Two wrist motors inside a robot's forearm have short leads with round plugs. This part holds the four sockets they plug into, within reach once a side cover is off.

- Place: across a window 68 mm high, in a pocket 98 mm high. Two M4 threads, 8 mm deep, lie 42 mm above and below the middle.
- Sockets: M12 × 1, put in from behind with their leads already on. A hexagonal collar, 14 mm across flats, stays behind, and a nut of the same width goes on in front. The socket suits a wall of 8 mm.
- Plugs: 15 mm in diameter, pushed in along the forearm, parallel to the face that carries the threads. Each motor has one for power and one for its encoder. Their keys keep power from encoder, but the two motors' plugs are alike.
- Load: a hand pulling or pushing one plug.
- Dry, under a sealed cover.
- 400 a year.

The plugs go in parallel to the mounting face, so the sockets need a wall that stands up from it. A bent bracket would do, but a plain bar gives the wall and the feet in one piece, with only sawing and drilling in a jig.

I use 6061 flat bar, 8 × 16 mm, cut to 96 mm. That leaves 1 mm at each end of the pocket. The 8 mm suits the sockets, and the 16 mm height takes the 14 mm nuts.

Four 12.2 mm holes stand 17 mm apart. The 15 mm plugs then have 2 mm between them, and the nuts' corners, 16.2 mm across, still clear each other. About 1.9 mm of metal stays above and below each hole, enough for a hand's pull.

Two 4.5 mm holes, 84 mm apart, run through the 16 mm height for the M4 screws.

A plain bar wouldn't tell the two motors' sockets apart, and the two encoder sockets are neighbours, 17 mm apart. If their plugs are swapped, each driver reads the wrong motor's encoder, and the wrist can run away. So the 8 mm edge that faces the side cover carries a printed label, 6 mm wide and 60 mm long, stuck on before the sockets go in: J5 beside the upper two sockets, J6 beside the lower two. It lies between the heads of the M4 screws, which leave 77 mm.

I ask the designer of the leads for printed shrink sleeves to match, 8 mm long, one behind each plug and one behind each socket, since each socket fits any of the four holes. A wrong plug of the same kind still goes in, so the marks have to be read.

The part in FreeCAD (millimetres):

```python
"""Socket bar. The sockets go in from the side of their leads, wired, and a nut holds each.

The bar stands on the threaded face at z = 0. The window's height runs along y, with its top toward -y, and the plugs come from +x.
A printed label on the edge at z = 16, which isn't drawn, names the sockets: J5 toward -y, J6 toward +y.
"""

import FreeCAD as App
import Part
from FreeCAD import Vector

CLEAR = {3: 3.4, 4: 4.5, 5: 5.5, 6: 6.6, 8: 9, 10: 11, 12: 13.5, 14: 15.5, 16: 18}

PANEL_PLAY = 0.2
SOCKET_BAR, SOCKET_ROW = (8, 96, 16), (-25.5, -8.5, 25.5, 8.5)  # J6 power and encoder, J5 power and encoder
WRIST_PLUG = (12, 15, 30, 8)

length, width, height = SOCKET_BAR
SOCKET_BAR_HOLES = [
    Part.makeCylinder(CLEAR[4] / 2, height + 2, Vector(0, y, -1))
    for y in (42, -42)
]
WRIST_SOCKET_HOLES = [
    Part.makeCylinder((WRIST_PLUG[0] + PANEL_PLAY) / 2, length + 2, Vector(-length / 2 - 1, -z, height / 2), Vector(1, 0, 0))
    for z in SOCKET_ROW
]

part = Part.makeBox(length, width, height, Vector(-length / 2, -width / 2, 0))
result = part.cut(SOCKET_BAR_HOLES + WRIST_SOCKET_HOLES)
Part.show(result)
```
